Two of these conductors lead 157 A between a battery's power conductors and the transistor bank on its management board. Please design one that fits both places; 2,000 a year.

Take the board's top face as z = 0 and the bolted joint's plane as y = 0. That plane stands upright, 9.2 mm outside the board's edge.

- Joint: an M8 bolt at z 25, tightened to 12 N m from outside, with its thread in your part.
- An insulating block grips your part there by its edges, in an upright groove 25.3 mm wide and 2 mm deep, and takes the torque.
- Board: bare copper along the bank, which lies 43 to 152 mm behind the joint plane. Two 4.3 mm holes lie 22.2 mm behind it, 12 mm apart.
- A heat sink covers the bank 7 mm above the board.

The connection to the board's copper must not carry any pull from the joint.

Copper ETP, 25 × 3 mm, has 75 mm² and carries 157 A at 2.1 A/mm². It is laser cut, bent once and tinned for soldering.

The flat leg is 153 mm long and so passes the whole transistor bank, which ends at 152 mm. The current then runs along thick copper, and crosses the board's thin layers only the short way to the transistors. At 3 mm thick it leaves 4 mm of air under the heat sink.

Just outside the board's edge the bar turns up into a tab 37.5 mm high. A reamed 10.5 mm hole at 25 mm takes an M8 clinch nut, so the bolt needs no second spanner. The tab's 25 mm width has 0.3 mm play in the groove, whose cheeks stop it turning.

Two 4.3 mm holes take M4 screws through the board. They carry what pulls at the tab, and the solder carries only current.

The part in CadQuery (millimetres):

```python
"""BMS bar. The solder carries the current, two screws through the board what pulls at the tab, and the support the bolt's torque."""

import cadquery as cq

CLINCH_HOLE = {3: 4.2, 4: 5.4, 5: 6.4, 8: 10.5}
DEPTH = 250
HEIGHT = 705
SHEET = 2
UNDER_Y = -DEPTH / 2
FLOOR_Y = UNDER_Y + SHEET
CEILING = HEIGHT - SHEET
UNDER_SCREW_Z = 620
CELL_H = 204.6
POLE_H = 2.6
FLOOR_LINER_T = 1
CELL_Y = FLOOR_Y + FLOOR_LINER_T
POLE_Y = CELL_Y + CELL_H + POLE_H  # the bolted joint's plane, in the battery case's coordinates
BAR_W = 25
BAR_T = 3
BAR_CORNER = 3
INSULATOR_H = 25
BAR_TOP = CEILING - INSULATOR_H
JOINT_Z = BAR_TOP - 20  # the M8 bolt's height, in the battery case's coordinates
TRAY_FOOT = (100, 12, 10)
TRAY_Z = UNDER_SCREW_Z + TRAY_FOOT[2] / 2
BMS_BOARD = (300, 176, 2)
BMS_POST = 6
BMS_Z = TRAY_Z + BMS_POST
BMS_TOP = BMS_Z + BMS_BOARD[2]
BMS_BAR_L = 153
BMS_BAR_SCREW_Y = 63
BMS_BAR_SCREW_PITCH = 12
BMS_BAR_HOLE = 4.3


def spread(pitch, count, middle=0):
    """Evenly spaced values about a middle."""
    return [middle + (k - (count - 1) / 2) * pitch for k in range(count)]


BMS_BAR_HOLES = [(x, BMS_BAR_SCREW_Y - POLE_Y) for x in spread(BMS_BAR_SCREW_PITCH, 2)]


def tab_bar(long, rise):
    """A bar that lies on z = 0 and runs to -y. At y = 0 it turns up into a tab with the seat of an M8 clinch nut at z = rise."""
    top = rise + BAR_W / 2
    return (
        cq.Workplane("YZ")
        .moveTo(-long, 0)
        .lineTo(-2 * BAR_T, 0)
        .tangentArcPoint((0, 2 * BAR_T), relative=False)
        .lineTo(0, top)
        .lineTo(-BAR_T, top)
        .lineTo(-BAR_T, 2 * BAR_T)
        .tangentArcPoint((-2 * BAR_T, BAR_T), relative=False)
        .lineTo(-long, BAR_T)
        .close()
        .extrude(BAR_W / 2, both=True)
        .faces("<Y").edges("|Z").fillet(BAR_CORNER)
        .faces(">Z").edges("|Y").fillet(BAR_CORNER)
        .copyWorkplane(cq.Workplane("XZ"))
        .moveTo(0, rise)
        .circle(CLINCH_HOLE[8] / 2)
        .cutBlind(BAR_T)
    )


result = (
    tab_bar(BMS_BAR_L, JOINT_Z - BMS_TOP)
    .copyWorkplane(cq.Workplane("XY"))
    .pushPoints(BMS_BAR_HOLES)
    .circle(BMS_BAR_HOLE / 2)
    .cutBlind(BAR_T)
)
```
